- Closes the rear opening of a robot's base and carries all its electrical connections.
- Datum: centre of the opening, u level and v up. The opening is 120 × 92 mm, with M5 threads round it at u ±67, v ±48.
- Two bulkhead sockets, upright, to be placed. Each has a flange 43 × 93 mm, a body behind it 34 × 64 mm, and four M4 screws at 32 × 83 mm.
- A battery bracket stands against the inner face. Its foot covers u −56 to −31 and has M3 threads at u −40, v ±31.
- An M5 earth stud passes through plate and bracket at u −40, v 0. A serrated washer under its head, on the outer face, cuts through paint and earths the plate.
- Plugs are pulled and levered by hand, often carelessly.
- Indoor workshop, IP40. 300 a year.

The plate has to take rough plugging without flexing, and nobody can hold nuts behind it once it is closed. I use 4 mm S235, laser-cut flat and painted. At 4 mm an M4 thread gets 5.7 pitches, so all eight socket screws go straight into the plate.

The sockets stand at u −7 and +39. That leaves 3 mm between their flanges, 7 mm between the first body and the bracket's foot, and 4 mm between the second body and the edge of the opening. Their cut-outs are 35 × 65 mm, half a millimetre clear of the bodies on each side.

The outline is 148 × 108 mm, which puts 7 mm outside the M5 centres along the sides and 6 mm at top and bottom. Clearance holes of 3.4 and 5.5 mm take the bracket screws and the earth stud. There are no bends.

The part in build123d (millimetres):

```python
"""Connector plate. x is u, y is v + 66 (the opening's centre is at y = 66), and z = 0 is the outer face."""

import math
from typing import NamedTuple
from build123d import *

STOCK = 3  # on machined faces of castings
LEAD_IN = 0.5
SEAL_LEAD, SEAL_SLOPE = 1.8, 30  # length and angle of the lead-in that squeezes an O-ring
PITCH = {3: 0.5, 4: 0.7, 5: 0.8, 6: 1, 8: 1.25, 10: 1.5, 12: 1.75, 16: 1.5, 32: 1.5}  # M16 and M32 are gland threads
CLEARANCE = {3: 3.4, 4: 4.5, 5: 5.5, 6: 6.6, 8: 9, 10: 11, 12: 13.5}
WAYS = {"+X": (1, 0, 0), "-X": (-1, 0, 0), "+Y": (0, 1, 0), "-Y": (0, -1, 0), "+Z": (0, 0, 1), "-Z": (0, 0, -1)}


def spot(way, level, u=0, v=0):
    """The point at (u, v) on a face square to an axis; u and v are the other two of x, y, z, in that order."""
    return Vector({"X": (level, u, v), "Y": (u, level, v), "Z": (u, v, level)}[way[1]])


def corners_of(du, dv, centre=(0, 0)):
    return [(centre[0] + a * du / 2, centre[1] + b * dv / 2) for a, b in ((-1, -1), (1, -1), (1, 1), (-1, 1))]


class Holes(NamedTuple):
    """Like holes in the face that looks along `way` at `level`."""
    way: str
    level: float
    spots: list
    d: float
    depth: float
    kind: str = "drill"  # or "tap", "ream"
    blind: bool = False
    sink: tuple = ()  # counterbore or spot face: diameter, depth
    stretch: float = 0  # slots: between the centres of their ends, along u


class Bore(NamedTuple):
    """A stepped round seat in the face that looks along `way` at `level`."""
    way: str
    level: float
    centre: tuple
    steps: list  # diameter, depth; widest first
    fit: tuple = ()  # the diameters that are H7, with a lead-in
    sealed: tuple = ()  # those of them that take an O-ring


class Land(NamedTuple):
    """A flat that is milled down to `level`, between two corners; with a radius it is a pocket."""
    way: str
    level: float
    low: tuple
    high: tuple
    stock: float = STOCK + 4
    radius: float = 0


class Annulus(NamedTuple):
    """A round flat at `level`, between two diameters."""
    way: str
    level: float
    centre: tuple
    inner: float
    outer: float
    stock: float = STOCK + 4


def outward(way):
    return 1 if way[0] == "+" else -1


def lead_in(bore, d):
    """Its width and its length."""
    return (SEAL_LEAD * math.tan(math.radians(SEAL_SLOPE)), SEAL_LEAD) if d in bore.sealed else (LEAD_IN, LEAD_IN)


def tapped(way, level, spots, thread, depth, blind=True):
    return Holes(way, level, spots, thread, depth, "tap", blind)


def core_drill(thread):
    return round(thread - PITCH[thread] + 0.01, 1)


def first_drill(holes):
    return core_drill(holes.d) if holes.kind == "tap" else holes.d - (0.2 if holes.d <= 13 else 0.5) if holes.kind == "ream" else holes.d


def drilled_depth(holes):
    return holes.depth + (3 * PITCH[holes.d] if holes.kind == "tap" else 2 if holes.kind == "ream" else 0)


def face_plane(way, level, u=0, v=0):
    """A sketch plane whose normal is `way`."""
    return Plane(spot(way, level, u, v), x_dir=(0, 1, 0) if way[1] == "X" else (1, 0, 0), z_dir=WAYS[way])


def side_plane(y):
    """A sketch plane square to y: its x and y are the piece's x and z."""
    return Plane.XZ.offset(-y)


def outline(points, radius=0):
    """A flat polygon; a third number at a corner is its own radius."""
    with BuildSketch(mode=Mode.PRIVATE) as sketch:
        with BuildLine():
            Polyline([p[:2] for p in points], close=True)
        make_face()
        for p in points:
            if r := p[2] if len(p) > 2 else radius:
                fillet(sketch.vertices().sort_by_distance((*p[:2], 0))[0], r)
    face = sketch.face()
    return face if face.normal_at().Z > 0 else -face


def disc(d, centre=(0, 0)):
    return Face(Wire.make_circle(d / 2, Plane((*centre, 0))))


def oblong(u0, u1, v0, v1, radius=0):
    return outline([(u0, v0), (u1, v0), (u1, v1), (u0, v1)], radius)


def stadium(u0, u1, radius, v=0):
    with BuildSketch(mode=Mode.PRIVATE) as sketch:
        with Locations(((u0 + u1) / 2, v)):
            SlotCenterToCenter(u1 - u0, 2 * radius)
    return sketch.face()


def prism(face, axis, start, end, mode=Mode.ADD):
    """Extrudes a flat outline along an axis, from one level to another."""
    plane = {"X": Plane.YZ.offset(start), "Y": side_plane(start), "Z": Plane.XY.offset(start)}[axis]
    return extrude(plane * face, end - start, dir=WAYS["+" + axis], mode=mode)


def turned(profile, axis="Z", centre=(0, 0), mode=Mode.ADD):
    """Revolves a profile of (diameter, level) about a line along an axis."""
    origin = spot("+" + axis, 0, *centre)
    radial = Vector((0, 1, 0) if axis == "X" else (1, 0, 0))
    along = Vector(WAYS["+" + axis])
    section = Face(Wire.make_polygon([origin + radial * d / 2 + along * level for d, level in profile]))
    return revolve(section, Axis(origin, along), mode=mode)


def sleeve(outer, inner, start, end, axis="Z", centre=(0, 0), mode=Mode.ADD):
    return turned([(inner, start), (outer, start), (outer, end), (inner, end)], axis, centre, mode)


def sink_in(way, level, spots, profile, at):
    """Cuts a round form of (diameter, depth) into a face at each spot."""
    section = Face(Wire.make_polygon([(d / 2, 0, -depth) for d, depth in [(0, profile[0][1]), *profile]]))
    form = Solid.revolve(section, 360, Axis.Z)
    add([at * face_plane(way, level, *s).location * form for s in spots], mode=Mode.SUBTRACT)


def machine(*features, at=Location()):
    """Cuts lands, bores and holes; `at` places those that lie on a slant."""
    for f in features:
        axis, out = f.way[1], outward(f.way)
        if isinstance(f, Land):
            add(at * prism(oblong(f.low[0], f.high[0], f.low[1], f.high[1], f.radius), axis, f.level, f.level + out * f.stock, Mode.PRIVATE), mode=Mode.SUBTRACT)
        elif isinstance(f, Annulus):
            add(at * sleeve(f.outer, f.inner, f.level, f.level + out * f.stock, axis, f.centre, Mode.PRIVATE), mode=Mode.SUBTRACT)
        elif isinstance(f, Bore):
            profile, top = [], 0
            for d, depth in f.steps:
                wide, long = lead_in(f, d)
                profile += [(d + 2 * wide, top), (d, top + long), (d, depth)] if d in f.fit else [(d, top), (d, depth)]
                top = depth
            sink_in(f.way, f.level, [f.centre], [*profile, (0, top)], at)
        elif f.stretch:
            for u, v in f.spots:
                for d, depth in filter(None, [f.sink, (f.d, f.depth)]):
                    prism(stadium(u - f.stretch / 2, u + f.stretch / 2, d / 2, v), axis, f.level, f.level - out * depth, Mode.SUBTRACT)
        else:
            top = f.sink[1] if f.sink else 0
            profile = [(f.sink[0], 0), (f.sink[0], top)] if f.sink else []
            profile += [(f.d, top), (f.d, f.depth)]
            drill = first_drill(f)
            if f.blind and f.kind != "drill":
                profile += [(drill, f.depth), (drill, drilled_depth(f))]
            sink_in(f.way, f.level, f.spots, [*profile, (0, profile[-1][1] + 0.3 * drill * f.blind)], at)


BASE_PARTING = 10
BOX_TOP = 122
BOX_MIDDLE = (BASE_PARTING + BOX_TOP) / 2
PANEL_SPOTS = corners_of(134, 96, (0, BOX_MIDDLE))
PANEL, PANEL_SIZE = 4, (148, 108)
SOCKET_Y, SOCKET_CUT = (-7, 39), (35, 65)  # size 10B bulkhead housings
SOCKET_SPOTS = [s for y in SOCKET_Y for s in corners_of(32, 83, (y, BOX_MIDDLE))]
BRACKET_SPOTS, EARTH_SPOT = [(-40, BOX_MIDDLE - 31), (-40, BOX_MIDDLE + 31)], (-40, BOX_MIDDLE)


class Sheet(NamedTuple):
    t: float
    flat: Face  # as the laser cuts it, up to the bend
    drilled: tuple = ()  # holes made after cutting and bending
    flange: tuple = ()  # x of its outer face, y from, y to, height


def pierced(face, *holes):
    with BuildSketch(mode=Mode.PRIVATE) as sketch:
        add(face)
        add(list(holes), mode=Mode.SUBTRACT)
    return sketch.face()


def screw_holes(spots, thread):
    return [disc(CLEARANCE[thread], s) for s in spots]


def connector_plate_sheet():
    (wide, high), (cut_wide, cut_high) = PANEL_SIZE, SOCKET_CUT
    cuts = [oblong(y - cut_wide / 2, y + cut_wide / 2, BOX_MIDDLE - cut_high / 2, BOX_MIDDLE + cut_high / 2, 2) for y in SOCKET_Y]
    flat = pierced(oblong(-wide / 2, wide / 2, BOX_MIDDLE - high / 2, BOX_MIDDLE + high / 2, 4), *cuts, *screw_holes([*PANEL_SPOTS, EARTH_SPOT], 5), *screw_holes(BRACKET_SPOTS, 3))
    return Sheet(PANEL, flat, (tapped("+Z", PANEL, SOCKET_SPOTS, 4, PANEL, False),))


sheet = connector_plate_sheet()

with BuildPart() as piece:
    extrude(sheet.flat, sheet.t, dir=(0, 0, 1))
    if sheet.flange:
        t, (x, y0, y1, height) = sheet.t, sheet.flange
        with BuildSketch(side_plane(y0)):
            with BuildLine():
                Polyline((x, 2 * t), (x, height), (x + t, height), (x + t, 2 * t))
                CenterArc((x + 2 * t, 2 * t), t, 180, 90)
                CenterArc((x + 2 * t, 2 * t), 2 * t, 180, 90)
                Line((x + 2 * t, 0), (x + 2 * t, t))
            make_face()
        extrude(amount=y1 - y0, dir=(0, 1, 0))
    machine(*sheet.drilled)

result = piece.part
```
